In a gripper whose jaws are cylinders sliding over fixed pistons, this part holds one piston and delivers air at up to 8 bar to the hub side of it only. Measured outward from the hub's flat face, the hub has an 18 mm seat 3 mm deep with an M10x1 thread and the air supply behind it; the piston's hub-side face lies at 62 mm, with a 20 mm recess 2 mm deep in it, an 8.4 mm bore and an M8x1 nut beyond. A seal for a 12 mm rod slides along it between 5.5 and 59 mm, and the piston loads it with 439 N in tension or 528 N in compression; 600 a year.

Tightening the nut loads this rod more than the air does. At 10 N m an M8 thread pulls with about 6.2 kN, and the tip, drilled and tapped for its plug, has at least 16 mm² of section, so it sees at most 380 MPa in tension. Quenched and tempered 42CrMo4 carries that. The rod is turned, then ground and hard chromed to 12 mm for the sliding seal.

An 18 mm collar fits the hub's seat and squares the rod, and the M10x1 stud behind it only clamps. The shoulder for the piston is at 64 mm, on the floor of its recess.

Air enters through a 6 mm bore that narrows to 4.2 mm. A 3 mm cross hole at 61.5 mm lets it out at the recess's mouth, just past the seal's last position. The tip is tapped M5 for a plug, so no air reaches the far side.

Spanner flats 10 mm apart end at 5.5 mm, where the seal's path begins.

CAD program (CadQuery, mm):

```python
"""Closing rod. Plugged at the tip; air leaves by a cross hole behind the piston."""

from math import radians, tan
import cadquery as cq

LEAD = 0.5  # lead-in chamfer of bores, seats and shafts
BREAK = 0.3  # chamfer of small holes and edges
POINT = 140  # drill point angle
ARM_L = 173
STROKE = 50
JAW_FACE = ARM_L - STROKE
CAP_T = 6
SPIGOT_L = 5
CAP_SEAT = JAW_FACE - CAP_T
PISTON_L = 12
PISTON_X = CAP_SEAT - SPIGOT_L - PISTON_L
BACK_DISH = 2
ROD_D, ROD_TAPER = 11.93, 1.2  # 12 f7 once plated
ROD_BORE, INLET_D, INLET_L, ROD_CROSS_D = 4.2, 6, 56, 3  # drilled through, from both ends
COLLAR_D, COLLAR_H, COLLAR_PLAY = 18, 3, 0.03
STUD_D = 10
STUD_L = 10
STUD_END = COLLAR_H + STUD_L
TIP_D = 8
TIP_L = 15
TIP_TAP_D, TIP_TAP_DEPTH = 5, 7  # for the closing rod's plug
ROD_FLATS, ROD_FLATS_L = 10, 5.5  # for a spanner, where the seal never runs
HUB_FLAT = 38
ROD_L = PISTON_X + BACK_DISH - HUB_FLAT
ROD_TIP = ROD_L + TIP_L
ROD_CROSS_Z = ROD_L - BACK_DISH - LEAD


def spun(profile):
    """The solid that a closed profile of (radius, z) sweeps about z."""
    return cq.Workplane("XZ").polyline(profile).close().revolve(360, (0, 0, 0), (0, 1, 0))


def point_length(d):
    return d / 2 / tan(radians(POINT / 2))


def rod_blank():
    """z = 0 is the collar's outer face, flush with the hub."""
    r, collar, stud, tip = ROD_D / 2, (COLLAR_D - COLLAR_PLAY) / 2, STUD_D / 2, TIP_D / 2
    body = spun([(0, -STUD_END), (stud - LEAD, -STUD_END), (stud, LEAD - STUD_END), (stud, -COLLAR_H),
                 (collar - BREAK, -COLLAR_H), (collar, BREAK - COLLAR_H), (collar, 0), (r, 0),
                 (r, ROD_L - ROD_TAPER), (r - BREAK, ROD_L), (tip, ROD_L), (tip, ROD_TIP - LEAD),
                 (tip - LEAD, ROD_TIP), (0, ROD_TIP)])
    inlet_end = INLET_L - STUD_END
    inlet = spun([(0, -STUD_END), (INLET_D / 2, -STUD_END), (INLET_D / 2, inlet_end),
                  (0, inlet_end + point_length(INLET_D))])
    beside_flats = (
        cq.Workplane("XY")
        .pushPoints([(-(ROD_FLATS + ROD_D) / 2, 0), ((ROD_FLATS + ROD_D) / 2, 0)])
        .rect(ROD_D, ROD_D)
        .extrude(ROD_FLATS_L)
    )
    return body.faces(">Z").workplane().hole(ROD_BORE).cut(inlet).cut(beside_flats)


cross_hole = (
    cq.Workplane("YZ", origin=(0, 0, ROD_CROSS_Z))
    .circle(ROD_CROSS_D / 2)
    .extrude(ROD_D, both=True)
)

result = (
    rod_blank()
    .faces(">Z").workplane().hole(TIP_TAP_D, TIP_TAP_DEPTH)
    .cut(cross_hole)
)
```
